A flat servo inside a drone's right wing drives the aileron, and needs a mount between the skins. Take the servo's output axis, which runs spanwise, as datum for fore and aft, and the plane 4.5 mm inboard of its case for the span. The case is 15 mm thick, 30 mm along the span, and reaches from 10 mm ahead to 26 behind. Its 30 mm arm turns between that plane and the case, and reaches down out of the wing to the aileron's pushrod, which stands up to 35 degrees off square to it. Screws of 2.2 mm hold its lugs, 13.5 ahead and 29.5 behind, 12.5 mm outboard. The skins are 21 to 31 mm apart. The lower one has a 44 x 53 mm opening centred 17.5 outboard and 8 aft, closed by a cover with 2.2 mm screws at 33 outboard, 15 ahead and at 0.5 inboard, 31 aft. The servo's lead comes from inboard, 21 aft. Peak torque is 2 N m. The yearly quantity is 100.

At 2 N m, lug screws 43 mm apart each take 2,000 / 43 = 47 N along their length. The pushrod, at worst 35 degrees off square to the 30 mm arm, pulls with 2,000 / (30 x cos 35°) = 81 N, which adds 41 N across each screw: 62 N together. That needs solid material at both ends of the servo and little beside it.

The frame measures 47 x 56 mm outside, 1.5 mm more than the skin's opening on every side, so it can be bonded behind the edge. Its top and bottom follow the two skins with 0.12 mm for glue, and it ties them together round the hole.

The window leaves 0.4 mm at each end of the case. The end walls are 9.6 mm thick and take the lug screws in 1.75 mm pilot holes. The side walls are 3 and 4.5 mm. Inboard of the case the window leaves 7.5 mm, in which the arm turns. Pockets of 9 mm let the lugs and a screwdriver in from below.

A 6 mm hole in the inboard wall passes the lead.

Both faces are curved and taper toward the trailing edge, so I print it in PA12. No tool is needed for 100 a year.

CAD program (CadQuery, mm):

```python
"""Right aileron servo frame.

It is drawn where it sits in the wing panel, with the origin in the plane of the panel's root: x runs inboard, y aft, z up.
The brief's datum, on the servo's output axis, lies at x = -421.6, y = 853.1, z = 8.5; the frame is turned 2.5 degrees in plan, along the aileron's hinge line.
"""

import math
import cadquery as cq

PANEL_SKIN = 1
GLUE = 0.12
SEAM = 0.3  # half the gap between sections that come apart
FOIL_EDGE = 0.3  # half the trailing edge inside the skins
WING_FOIL = dict(thick=0.14, camber=0.04)
WING_ROWS = [(0, 720, 993, 273, 0), (1168, 758, 916, 158, 0)]
AILERON_LINE = ((424, 907), (1161, 875))
STRIP_THICK = 0.3
SERVO = dict(long=36, high=30, nose=10, lug=3.5, lug_down=8, x=4.5, ahead=54)
SERVO_BAY = dict(x=17.5, y=8, long=47, wide=56, screws=((33, -15), (-0.5, 31)))


def plan(x):
    """The leading edge, trailing edge, height and rise of the straight-tapered panel at x."""
    root, tip = WING_ROWS
    k = (x - root[0]) / (tip[0] - root[0])
    return [a + (b - a) * k for a, b in zip(root[1:], tip[1:])]


def surface(x, t):
    """The surface inside a wing's skins: t runs from the trailing edge below (-1) round the nose to the trailing edge above (1)."""
    lead, trail, height, rise = plan(x)
    s = t * t
    half = 5 * WING_FOIL["thick"] * (0.2969 * t + math.copysign(1, t) * s * (-0.126 - 0.3516 * s + 0.2843 * s**2 - 0.1036 * s**3))  # NACA four-digit thickness
    camber = 4.88 * WING_FOIL["camber"] * s * (1 - s) * (1 - 0.38 * s)
    return cq.Vector(x, lead + (trail - lead) * s, rise + height * (half + camber) + FOIL_EDGE * t * s)


def normal(x, t):
    return (surface(x + 0.01, t) - surface(x - 0.01, t)).cross(surface(x, t + 1e-4) - surface(x, t - 1e-4)).normalized()


def foil(x, t, out):
    """The point that lies out beyond the surface, in the same section."""
    way = normal(x, t)
    way = cq.Vector(0, way.y, way.z)
    return surface(x, t) + way * (out / way.dot(way))


def foil_t(x, y):
    lead, trail = plan(x)[:2]
    return math.sqrt((y - lead) / (trail - lead))


def foil_z(x, y, side):
    return surface(x, side * foil_t(x, y)).z


def foil_section(x, out, count=32):
    """The whole outline, closed by a straight trailing edge."""
    ways = [(foil(x, t + 1e-3, out) - foil(x, t - 1e-3, out)) * (1000 / count) for t in (-1, 1)]
    outline = cq.Edge.makeSpline(
        [foil(x, -1 + 2 * k / count, out) for k in range(count + 1)],
        tangents=ways,
        parameters=list(range(count + 1)),
        scale=False,
    )
    return cq.Wire.assembleEdges([outline, cq.Edge.makeLine(outline.endPoint(), outline.startPoint())])


def spot(place, x, y):
    return cq.Vector(*(place * cq.Location((x, y, 0))).toTuple()[0])


# flap lies in the chord plane under the hinge line, hinge on it
(x0, y0), (x1, y1) = AILERON_LINE
length = math.hypot(x1 - x0, y1 - y0)
sink = GLUE + STRIP_THICK / 2 + 0.03
z0, z1 = foil_z(x0, y0, 1) - sink, foil_z(x1, y1, 1) - sink
flap = cq.Location((x0, y0, 0), (0, 0, 1), math.degrees(math.atan2(y1 - y0, x1 - x0)))
hinge = flap * cq.Location((0, 0, z0), (0, 1, 0), math.degrees(math.atan2(z0 - z1, length)))
middle = spot(hinge, SERVO_BAY["x"], SERVO_BAY["y"] + SERVO["nose"] - SERVO["ahead"])
drop = middle.z - (foil_z(middle.x, middle.y, 1) + foil_z(middle.x, middle.y, -1)) / 2
bay = hinge * cq.Location((0, -SERVO["ahead"], -drop))

SERVO_LUGS = [(0, -SERVO["nose"] - SERVO["lug"]), (0, SERVO["long"] - SERVO["nose"] + SERVO["lug"])]
SERVO_LEAD_Y = SERVO["long"] - SERVO["nose"] - 5
lug_x = SERVO["x"] + SERVO["lug_down"]

# The frame in the servo bay's own axes
servo = cq.Workplane("XY", origin=(-3, -SERVO["nose"] - 0.4, -40)).box(
    SERVO["x"] + SERVO["high"] + 5, SERVO["long"] + 0.8, 80, centered=False
)
lugs = cq.Workplane("XY", origin=(lug_x, 0, 1)).pushPoints(SERVO_LUGS).rect(9, 9).extrude(-32)
lug_screws = cq.Workplane("XY", origin=(lug_x, 0, -1)).pushPoints(SERVO_LUGS).circle(1.75 / 2).extrude(9)
lead_hole = cq.Workplane("YZ", origin=(0, SERVO_LEAD_Y, 0)).circle(3).extrude(-10)

frame = (
    cq.Workplane("XY", origin=(SERVO_BAY["x"], SERVO_BAY["y"], 0))
    .rect(SERVO_BAY["long"], SERVO_BAY["wide"])
    .extrude(30, both=True)
    .edges("|Z")
    .fillet(4)
    .cut(servo)
    .cut(lugs)
    .cut(lug_screws)
    .cut(lead_hole)
)

# In the wing, trimmed to the inside of the skins
inside = cq.Solid.makeLoft([foil_section(x, -GLUE) for x in (WING_ROWS[0][0] + SEAM, WING_ROWS[1][0])])
frame = cq.Workplane(obj=frame.val().moved(bay)).intersect(cq.Workplane(obj=inside))

# Cover screws, square to the lower skin
for x, y in SERVO_BAY["screws"]:
    point = spot(flap, x, y - SERVO["ahead"])
    t = -foil_t(point.x, point.y)
    seat = foil(point.x, t, PANEL_SKIN - 0.03)
    screw = cq.Solid.makeCylinder(1.75 / 2, 9, seat, normal(point.x, t) * -1)
    frame = frame.cut(cq.Workplane(obj=screw))

result = frame.mirror("YZ")
```
